Two circuit boards in a drone's fuselage need a shelf between upright side plates whose inner faces are 166 mm apart; each plate is 3 mm thick and has two 24.15 x 3.15 mm slots, 165 mm apart. From the front slots' centre, the power board is centred 29 mm aft with M3 posts at 120 x 86 mm, and the autopilot's board 140 mm aft with posts at 86 x 80 mm, while a 54 x 44 mm radar is taped underneath, 168 mm aft. Frames limit the length to 62 mm forward and 230 mm aft, leads must drop to a camera below on the left about 100 mm aft, the equipment weighs up to 0.5 kg and sees 3 g, and 100 shelves are needed a year.

At 3 g the load is only 15 N, so the shelf can be thin. What matters is that it locates the boards and ties the side plates together. I use 3 mm laser-cut plywood, 166 mm wide and 218 mm long, with tabs 24 mm wide that pass through the plates and end flush outside.

Eight 3.4 mm holes take the M3 screws that hold the posts. A 100 x 70 mm window under the power board and a 62 x 62 mm one under the autopilot's board save weight and leave wood round every post. Two side slots, 24 x 64 mm, let the camera's leads through on the left; the right one keeps the piece symmetrical, so either face may lie up. Turned end for end, though, its tabs still enter the slots and every post hole is misplaced, so check that the larger window lies forward before the shelf is glued in. Behind the second window a solid band 35 mm long remains for the radar's tape.

The part in FreeCAD (millimetres):

```python
"""Avionics tray. x points right and y forward; the front slots' centre lies at y = -40."""

import FreeCAD as App
import Part
from FreeCAD import Vector

SIDES = (1, -1)  # right, left
PLY = 3  # thickness of the shelf and of the side plates
SIDE_PLATE_X, TAB = 84.5, 24
BAY = SIDE_PLATE_X - PLY / 2
AVIONICS_TABS_Y = (-40, -205)
POWER_BOARD, POWER_BOARD_Y, CARRIER_BOARD, CARRIER_BOARD_Y = (130, 96), -69, (96, 90), -180
BOARD_EDGE = 5


def window(x0, x1, y0, y1, radius=0):
    """A flat block with rounded corners, half above and half below z = 0."""
    block = Part.makeBox(x1 - x0, y1 - y0, PLY, Vector(x0, y0, -PLY / 2))
    if radius:
        corners = [e for e in block.Edges if e.BoundBox.ZLength > PLY / 2]
        block = block.makeFillet(radius, corners)
    return block


def opening(x, y, wide, high, radius=0):
    return window(x - wide / 2, x + wide / 2, y - high / 2, y + high / 2, radius)


def disc(x, y, d):
    return Part.makeCylinder(d / 2, PLY, Vector(x, y, -PLY / 2))


def board_holes(size):
    return [(x * (size[0] / 2 - BOARD_EDGE), y * (size[1] / 2 - BOARD_EDGE)) for x in SIDES for y in SIDES]


BOARD_POSTS = [(x, y + at) for size, at in ((POWER_BOARD, POWER_BOARD_Y), (CARRIER_BOARD, CARRIER_BOARD_Y)) for x, y in board_holes(size)]

tabs = [opening(0, y, 2 * (BAY + PLY), TAB) for y in AVIONICS_TABS_Y]
cuts = [opening(0, POWER_BOARD_Y, 100, 70, 14), opening(0, CARRIER_BOARD_Y + 14, 62, 62, 14)] + [opening(side * 61, -158, 24, 64, 10) for side in SIDES]
cuts += [disc(x, y, 3.4) for x, y in BOARD_POSTS]

tray = window(-BAY, BAY, -232, -14).multiFuse(tabs).removeSplitter()
result = tray.cut(cuts)
Part.show(result)
```
